An indexing table's piston has to stop at an exact, adjustable place. This screw sits in the cylinder cap and is that stop.

Datum: the cap's outer end.
- Cap: M10x1 thread to 15.5 mm deep, then an 8 mm hole to 22 mm. An O-ring of 1.5 mm cord lies in a groove 10.3 mm across, centred at 19.7 mm, and must seal on the screw.
- Piston face: to be stopped at 23.7 mm, with about 1 mm of adjustment further in. It has a 4.5 mm hole in the middle, for a damper rod.
- A jam screw M10x1, 8 mm long, locks it from behind and must not stand out of the cap.
- Loads: 640 N from the piston; just before that, a damper rod 4 mm across presses on the tip's centre with about 700 N, 40 times a minute.
- Set with a hexagon key from outside.
- 600 a year.

The blows decide the material, not the mean pressure. 700 N on a 4 mm rod end is 56 N/mm², and 640 N from the piston on the ring around it, 4.5 to 7.25 mm across, is 25 N/mm²; even soft steel bears both. But a rod that lands askew strikes with its edge at every step, and wear of the ring would shift the stop. I turn the screw from 42CrMo4, harden it to 38 HRC and blacken it.

It is 15.5 mm long. With the tip at 23.7 mm its outer end lies 8.2 mm deep, so the 8 mm jam screw fits behind it inside the cap.

Only the first 6 mm are threaded. They end at 14.2 mm and leave 1.3 mm of the cap's thread for adjusting inward. The rest is a plain pin, 7.85 mm across, that runs through the O-ring with 18% squeeze. Its end is chamfered 0.3 mm to enter the seal.

A 5 mm hexagon socket, 3.5 mm deep, lies within the threaded head, where the section is thickest.

The part in OpenSCAD (millimetres):

```openscad
// Stop screw. z = 0 is its own outer end, 8.2 mm inside the cap's; z runs inward to the tip.

$fn = 96;

POINT = tan(31);  // slope of a drill's point

STOP_THREAD = 10;
STOP_BORE = 8;
STOP_HEAD = 6;
STOP_L = 15.5;
STOP_AF = 5;
SOCKET_DEEP = 3.5;

eps = 0.01;

module outside() {
    r = STOP_THREAD / 2;
    pin = (STOP_BORE - 0.15) / 2;
    rotate_extrude()
        polygon([
            [0, 0],
            [r - 0.7, 0],
            [r, 0.7],
            [r, STOP_HEAD - 0.5],
            [r - 0.5, STOP_HEAD],
            [pin, STOP_HEAD],
            [pin, STOP_L - 0.3],
            [pin - 0.3, STOP_L],
            [0, STOP_L]
        ]);
}

// A drilled hole with its point, upward from z = 0.
module drilled(d, depth) {
    rotate_extrude()
        polygon([
            [0, -eps],
            [d / 2, -eps],
            [d / 2, depth],
            [0, depth + d / 2 * POINT]
        ]);
}

// A hexagon, af across its flats, upward from z = 0.
module hexagon(af, height) {
    translate([0, 0, -eps])
        cylinder(h = height + eps, r = af / 2 / cos(30), $fn = 6);
}

module socket(af) {
    drilled(af, SOCKET_DEEP + 0.5);
    hexagon(af + 0.05, SOCKET_DEEP);
}

difference() {
    outside();
    socket(STOP_AF);
}
```
